Each of a small robot's two track motors needs a pinion that passes up to 0.09 N m at about 100 rpm to a moulded gear of 46 teeth, module 0.6 and 20° pressure angle, on an axis 24.6 mm away. From the motor's front face, a fixed plate with a 4.1 mm hole round the shaft fills the first 1 mm, two screw heads stand on it up to 2.3 mm and come within 2.9 mm of the axis, the 3 mm shaft reaches 10 mm with a flat that leaves 2.5 mm, and the mating gear lies from 3.3 to 8.9 mm, with its wheel's wider side face at 3.3 mm, which the pinion's teeth must never touch, though the wheel can float 0.3 mm toward them. The closed case leaves 11.75 mm of radius and 11 mm of length, runs dry, and is needed 80,000 times a year.

The centre distance gives 2 × 24.6 / 0.6 = 82 teeth in all, so the pinion has 36. At 0.09 N m the tooth force is 0.09 / 0.0108 = 8.3 N. The teeth are 0.11 mm thinner than standard for backlash and 0.15 mm deeper at the root, so each stands 1.5 mm high on a root 1.06 mm thick. Over the 4.7 mm of shared face, with all the force at one tip, that is 6 × 8.3 × 1.5 / (4.7 × 1.06²), about 14 MPa, which moulded PA6 carries easily. PA6 is also tough enough for a press fit.

The D bore is 0.08 mm tighter than the shaft, so neither screw nor glue is needed. A lead-in cone starts it straight.

The teeth begin 4.2 mm from the motor, 0.9 mm clear of the wheel's side. A nose reaches down to 0.4 mm from the plate. If the pinion is pressed too far, the nose lands on the plate while the teeth still have 0.5 mm, or 0.2 mm if the wheel has floated toward them. It also lengthens the grip on the shaft.

A 1.8 mm web between rim and hub keeps the wall even, so the teeth shrink evenly.

The part in FreeCAD (millimetres):

```python
"""Drive pinion."""

import math
import FreeCAD as App
import Part
from FreeCAD import Vector

WALL, DRAFT = 1.8, 0.6
SIDES = (-1, 1)
DRIVE_MODULE = 0.6
DRIVE_PINION = 36
DRIVE_GEAR_Y = 52.8
DRIVE_GEAR_W = 5.6
DRIVE_GEAR_PLAY = 0.9
BACKLASH, ROOT_ROOM = 0.22, 0.15  # of each pair of gears, over the scatter of their moulded centres
MOTOR_Y = 49.5
PLATE_T = 1
PINION_NOSE = PLATE_T + 0.4
N20_SHAFT = 3
N20_FLAT = 2.5
N20_SHAFT_L = 10
PRESS = -0.08


def lean(height, angle=DRAFT):
    return abs(height) * math.tan(math.radians(angle))


def polar(radius, angle):
    return Vector(radius * math.cos(math.radians(angle)), radius * math.sin(math.radians(angle)), 0)


def post(tip, height, z):
    """A drafted round boss, or the hole that such a pin leaves, standing at z."""
    return Part.makeCone(tip / 2 + lean(height), tip / 2, height, Vector(0, 0, z))


def gear(module, teeth, phase=0.0):
    """An involute spur gear of 20 degrees that gives half of the pair's backlash; a tooth lies at phase."""
    pitch = module * teeth / 2
    base, root, tip = pitch * math.cos(math.radians(20)), pitch - 1.25 * module - ROOT_ROOM, pitch + module
    involute = lambda r: math.tan(a := math.acos(min(base / r, 1))) - a
    half = lambda r: math.degrees((math.pi * module - BACKLASH) / (4 * pitch) + involute(pitch) - involute(r))
    edges = []
    for k in range(teeth):
        middle = phase + 360 * k / teeth
        start = max(base, root)
        rise, fall = [[polar(r, middle + side * half(r)) for r in (start, pitch, tip)] for side in SIDES]
        if root < base:
            edges.append(Part.makeLine(polar(root, middle - half(root)), rise[0]))
        edges.append(Part.Arc(*rise).toShape())
        edges.append(Part.makeLine(rise[2], fall[2]))
        edges.append(Part.Arc(fall[2], fall[1], fall[0]).toShape())
        if root < base:
            edges.append(Part.makeLine(fall[0], polar(root, middle + half(root))))
        edges.append(Part.makeLine(polar(root, middle + half(root)), polar(root, middle + 360 / teeth - half(root))))
    return Part.Face(Part.Wire(edges))


low, width = DRIVE_GEAR_Y + DRIVE_GEAR_PLAY - MOTOR_Y, DRIVE_GEAR_W
core = DRIVE_MODULE * DRIVE_PINION / 2 - 2.3

outline = gear(DRIVE_MODULE, DRIVE_PINION, 180 / DRIVE_PINION).translated(Vector(0, 0, low))
pinion = outline.extrude(Vector(0, 0, width))
pinion = pinion.cut(Part.makeCone(core, core + lean(width), width, Vector(0, 0, low + WALL)))
hub = post(N20_SHAFT + 3, width - WALL, low + WALL)

# a nose that meets the motor plate before the teeth can meet the mating wheel's side
nose = Part.makeCone(N20_SHAFT / 2 + 1.1, N20_SHAFT / 2 + 1.2, low - PINION_NOSE, Vector(0, 0, PINION_NOSE))
pinion = pinion.multiFuse([hub, nose]).removeSplitter()

# D bore for the N20 motor's 3 mm shaft
bore = Part.makeCylinder((N20_SHAFT + PRESS) / 2, N20_SHAFT_L, Vector(0, 0, PINION_NOSE))
flat = Part.makeBox(
    N20_SHAFT, N20_SHAFT, N20_SHAFT_L,
    Vector(-N20_SHAFT / 2, N20_FLAT - (N20_SHAFT - PRESS) / 2, PINION_NOSE),
)
pinion = pinion.cut(bore.cut(flat))
pinion = pinion.cut(Part.makeCone(N20_SHAFT / 2 + 0.4, N20_SHAFT / 2 - 0.6, 1, Vector(0, 0, PINION_NOSE)))

result = pinion
Part.show(result)
```
